- Job: carry and guide one sliding drawer in a freezer rack, and tie the rack's two sides together. Turned over, the same part closes the top.
- Datum: front edge, underside, mid-plane.
- Drawer: flat underneath, 134.2 mm wide at its widest; it needs 1 to 2 mm of side play in all.
- Side members lie against the part's outer sides, with inner faces 136.6 mm apart. Joint centres are 6.5, 18.5, 353.3 and 359.3 mm from the front, 8 mm above the underside (7 mm from the outer face on the top).
- Rear panel: inner face at 364 mm.
- Drawer guides hang from the shelf above, down to 30.9 mm above the datum.
- Load: a 12 N drawer. Fully drawn and let go, it puts an estimated 45 N on each front corner.
- Environment: -80 °C, thaw water, ethanol, autoclave at 121 °C.
- 6,000 a year.

The part must be a floor, two side guides and a cross tie in one, and it must work either way up. A channel does all three. It is 304 stainless steel, 0.5 mm thick, for the cold and the washing; laser cut, brushed and given two bends on the brake.

It is 136.6 mm wide outside, so it fits between the side members. Inside it measures 135.6 mm, which gives the drawer 1.4 mm of play between the flanges. The flanges are 14 mm high: the joints at 7 and 8 mm fall near their middle, and the guides above stay well clear.

The length of 363.2 mm stops 0.8 mm short of the rear panel. The floor has no openings, so the drawer finds no edge to catch on. The flanges' free corners are rounded to 1.5 mm for hands.

The model, in FreeCAD:

```python
"""Shelf. Carries and guides a drawer; upside down it is the rack's top."""

import FreeCAD as App
import Part
from FreeCAD import Vector

THIN = 0.5  # shelves, guides, drawers, dividers and label holders
THICK = 0.8  # uprights, back and lugs
CORNER_R = 1.5  # corners of blanks that a hand can meet
WIDTH = 138.2
RECESS = 3  # of the drawer fronts behind the frame's front edge
DRAWER_L = 361
FRAME_L = RECESS + DRAWER_L + THICK
SHELF_L, SHELF_W, FLANGE = FRAME_L - 2 * THICK, WIDTH - 2 * THICK, 14


def bar(length, width, height, r, z):
    """Bar along x that stands on the given z, its lower long edges rounded."""
    box = Part.makeBox(length, width, height, Vector(0, -width / 2, z))
    edges = [e for e in box.Edges
             if e.CenterOfMass.z < z + 0.01 and abs(e.CenterOfMass.y) > width / 4]
    return box.makeFillet(r, edges)


def channel(length, width, height, t):
    """U along x that stands on z = 0."""
    outer = bar(length, width, height, 2 * t, 0)
    inner = bar(length, width - 2 * t, height - t, t, t)
    return outer.cut(inner)


shelf = channel(SHELF_L, SHELF_W, FLANGE, THIN)  # a plain floor
corners = [e for e in shelf.Edges
           if e.CenterOfMass.z > FLANGE - 0.01 and e.Length < 2 * THIN]
shelf = shelf.makeFillet(CORNER_R, corners)

result = shelf
Part.show(result)
```
